Design the swinging jaw of a locking oil filter tool, 50,000 a year. All positions are with the tool open, from the jaw's main pivot, x rearward and y towards the opposite jaw.

At the datum it turns on a 6 mm rivet between cheeks 7 mm apart. A second 6 mm rivet at (2.5, −27) joins it to the squeezing handle, whose ears are also 7 mm apart. A return spring, 6 mm across and of 0.8 mm wire, hooks in near (1.5, −14) and pulls rearward with up to 19 N. The fixed jaw has a flat notch 7.4 mm above the datum; both faces are unmachined and mustn't touch.

Turned 28 degrees towards closing, the tip should meet the fixed jaw's near (−104.5, −23.5). The jaw grips oily cans of 60 to 100 mm with up to 1.5 kN. That takes 4 kN at the second rivet and puts up to 5 kN on the first.

Three holes close together at the root, and a long curved arm ahead of them, call for a tough forging. I use 42CrMo4, drop forged about its middle plane, then drilled, toothed, hardened and plated.

The root is 6.6 mm thick, so it runs with 0.2 mm each side between cheeks and ears. Both pivot holes are 6.2 mm. The main rivet's 5 kN bears with 5,000 / (6 × 6.6) = 126 MPa. The boss round the main pivot stays about 1 mm clear of the fixed jaw's notch.

The spring's eye is a 4 mm hole. A small hook won't reach round the full thickness, so conical hollows forged into both faces thin the metal behind the eye to 2.6 mm.

The pad is 13 mm wide, with groups of five and six teeth. They are cut into lands 1.9 mm above the stretch between them, and their crests stand 1.3 to 1.5 mm above it.

As drawn, the teeth miss the smallest cans, those under about 70 mm. A 60 mm can settles at about 307 degrees round the pad's centre, but the last tooth is at 301, some 7 mm short, so the can rests partly on the bare arm. Before the jaw is made, the pad must run on 7.5 degrees towards the root, to 309.5, with three more teeth at the same step in the group of six.

The model, in CadQuery:

```python
"""Moving jaw."""

import math
import cadquery as cq

A = cq.Vector(0, 0)
B = cq.Vector(2.5, -27)
GAP = 7  # room between the cheeks
PLAY = 0.2
HOLE = 6 + PLAY
PAD_WIDTH, DRAFT, JAW_EDGE = 13, 5, 1
LAND_R, ROOT_R, PAD, TOOTH_STEP = 64.4, 66.3, 4.6, 2.5
SPRING_EYE, EYE_D = cq.Vector(1.5, -14), 4
HOOK_SEAT, HOOK_WEB = cq.Vector(5, -12.7), 2.6  # the jaw is thinned behind the eye to fit the coiler's hook
THICKNESS = GAP - 2 * PLAY
CENTRE = cq.Vector(-75.5, -3.7)
PAD_ANGLES = (267, 302)
TEETH = [(268.5, 5), (288.5, 6)]
HOLES = [(A, HOLE), (B, HOLE), (SPRING_EYE, EYE_D)]
ARM = [(-13.5, -9, 8), (-11, -27, 40), (-26, -52.3, 42), (-50, -67.3, 50), (-66, -71.2, 30), (-81, -71.2, 1.6), (-70.5, -78, 16),
       (-48, -73, 80), (-17, -57, 60), (-2.5, -33.3, 3), (8.7, -33.3, 6.2), (8.7, -23.5, 5), (5, -19.5, 3), (6.3, -13, 4),
       (3.5, -7.5, 3), (6.3, -3, 4), (6, 6, 5.6), (-6, 6, 5.6), (-6.5, -1, 3)]  # boss round A


def polar(origin, radius, angle):
    return origin + cq.Vector(math.cos(math.radians(angle)), math.sin(math.radians(angle))) * radius


def outline(corners, inset):
    """A counterclockwise outline with rounded corners (x, y, radius), drawn in by the inset."""
    points = [cq.Vector(x, y) for x, y, _ in corners]
    up = cq.Vector(0, 0, 1)
    arcs = []
    for i, corner in enumerate(points):
        way_in = (corner - points[i - 1]).normalized()
        way_out = (points[(i + 1) % len(points)] - corner).normalized()
        turn = way_in.cross(way_out).z
        radius = math.copysign(corners[i][2], turn)  # negative in a hollow corner
        left_in, left_out = up.cross(way_in), up.cross(way_out)
        centre = corner - way_in * (radius * turn / (1 + way_in.dot(way_out))) + left_in * radius
        normals = (left_in, (left_in + left_out).normalized(), left_out)
        arcs.append([centre - normal * (radius - inset) for normal in normals])

    path = cq.Workplane("XY").moveTo(arcs[-1][2].x, arcs[-1][2].y)
    for start, middle, end in arcs:
        path = path.lineTo(start.x, start.y).threePointArc(middle, end)
    return path.close().val()


def slot(radius, start, end, inner_end, inset):
    """An arc slot round the jaw's centre, drawn in by the inset.

    If its inner wall stops short of the end, the round of the end runs on towards it.
    """
    middle, half = radius + PAD / 2, PAD / 2 - inset
    inner, outer = middle - half, middle + half
    first, last = polar(CENTRE, middle, start), polar(CENTRE, middle, end)
    path = (
        cq.Workplane("XY")
        .moveTo(polar(CENTRE, outer, start).x, polar(CENTRE, outer, start).y)
        .threePointArc(polar(CENTRE, outer, (start + end) / 2), polar(CENTRE, outer, end))
    )
    if inner_end == end:
        path = path.threePointArc(polar(last, half, end + 90), polar(CENTRE, inner, end))
    else:
        corner = polar(CENTRE, inner, inner_end)
        path = path.threePointArc(polar(last, half, end + 90), polar(last, half, end + 225)).lineTo(corner.x, corner.y)
    return (
        path.threePointArc(polar(CENTRE, inner, (start + inner_end) / 2), polar(CENTRE, inner, start))
        .threePointArc(polar(first, half, start - 90), polar(CENTRE, outer, start))
        .close()
        .val()
    )


def drafted(section, height):
    """The upper half of a blank, from a section that is a function of its inset."""
    top = section(height * math.tan(math.radians(DRAFT))).translate(cq.Vector(0, 0, height))
    return cq.Workplane(obj=cq.Solid.makeLoft([section(0), top], True))


def forged(half):
    """A shape that is drafted and rounded both ways from the parting plane."""
    return half.faces(">Z").edges().fillet(JAW_EDGE).mirror("XY", union=True)


# The arm and its pad, which has a raised land for each group of teeth
arm = forged(drafted(lambda inset: outline(ARM, inset), THICKNESS / 2))

lands = [(first + 0.3 * TOOTH_STEP, first + (count - 1.3) * TOOTH_STEP) for first, count in TEETH]
# the pad's inner wall ends inside the last land
pad = drafted(lambda inset: slot(ROOT_R, *PAD_ANGLES, lands[-1][1], inset), PAD_WIDTH / 2)
for start, end in lands:
    pad = pad.union(drafted(lambda inset: slot(LAND_R, start, end, end, inset), PAD_WIDTH / 2))

body = arm.union(forged(pad))

for side in (1, -1):
    seat = cq.Solid.makeCone(
        2.2, 4.3, 3.5, cq.Vector(HOOK_SEAT.x, HOOK_SEAT.y, side * HOOK_WEB / 2), cq.Vector(0, 0, side)
    )
    body = body.cut(cq.Workplane(obj=seat))

# The roots of the 90 degree grooves between the teeth, and the angle of the one direction that they are all cut from
roots = [
    polar(CENTRE, ROOT_R - 0.1, first + (i - 0.5) * TOOTH_STEP) for first, count in TEETH for i in range(count + 1)
]
way = sum(PAD_ANGLES) / 2
groove = (
    cq.Workplane("XY")
    .box(4, 4, 2 * PAD_WIDTH, centered=(False, False, True))
    .rotate((0, 0, 0), (0, 0, 1), way + 135)
    .val()
)
body = body.cut(cq.Workplane("XY").pushPoints(roots).eachpoint(lambda place: groove.moved(place)))

# Through holes (place, size)
for at, d in HOLES:
    body = body.cut(cq.Workplane("XY").center(at.x, at.y).circle(d / 2).extrude(20, both=True))

result = body
```
